Needed: 1,200 caps a year to close the worm's bore in the joint drives of a prosthetic hand, carry the worm's free end and set its end play. The bore has an M9 × 0.5 thread and opens at the housing's outer face; measured inward from that face, the worm's thread begins at 4.0 mm, and its 2.97 mm journal, with a 0.6 mm chamfer, ends at about 1.1 mm. The cap takes some 80 N sideways and 67 N of thrust when the digit opens, in grease, and must lie flush in the outer face because the housing swings inside a close pocket.

One turned piece can be plug, radial bearing and thrust face at once, so I make it of phosphor bronze, which runs well against a hardened worm.

The threaded disc is 2.6 mm thick. That alone would give the journal a short hold, so a boss of 5 mm diameter reaches 1 mm further in and stops 0.4 mm short of the worm's thread. The blind bore is 2.5 mm deep. It is 3.0 mm wide for the first 2 mm. The chamfers of its mouth and of the journal leave about 1.65 mm of that to bear, and 80 N on this length is about 16 MPa. The last 0.5 mm is 2.8 mm wide, where the journal's chamfer needs less room. Its floor, 1.1 mm thick, takes the opening thrust.

The fine thread sets the end play: a tenth of a turn moves the cap 0.05 mm. The cap has no shoulder to tighten against and the worm turns on it, so thread lock holds it once it is set. Two blind holes of 1 mm, 6.6 mm apart, take a pin spanner, so nothing stands out of the face.

CAD program (CadQuery, mm):

```python
"""Bearing cap. z = 0 is the disc's inner face and +z points into the housing; the outer face lies at z = -2.6."""

import cadquery as cq

WORM_BEARING = (3, 8, 3)
CAP_D = 9
CAP_L = 2.6
CAP_KEY, CAP_KEY_HOLE = 3.3, (1, 0.8)  # the pin spanner's holes
NOSE_BOSS = (5, 1)
NOSE_SEAT = 2.5
SIDES = (-1, 1)

NOSE_FLOOR = NOSE_BOSS[1] - NOSE_SEAT

r, seat, hub, top = CAP_D / 2, WORM_BEARING[0] / 2, NOSE_BOSS[0] / 2, NOSE_BOSS[1]
cap = (
    cq.Workplane("XZ")
    .polyline([
        (0, -CAP_L), (r - 0.3, -CAP_L), (r, 0.3 - CAP_L), (r, -0.3), (r - 0.3, 0), (hub, 0), (hub, top), (seat + 0.2, top), (seat, top - 0.2),
        (seat, NOSE_FLOOR + 0.5), (seat - 0.1, NOSE_FLOOR + 0.5), (seat - 0.1, NOSE_FLOOR), (0, NOSE_FLOOR),
    ])
    .close()
    .revolve(360, (0, 0), (0, 1))
)

key_d, key_depth = CAP_KEY_HOLE
key_holes = (
    cq.Workplane("XY", origin=(0, 0, -CAP_L))
    .pushPoints([(s * CAP_KEY, 0) for s in SIDES])
    .circle(key_d / 2)
    .extrude(key_depth)
)

result = cap.cut(key_holes)
```
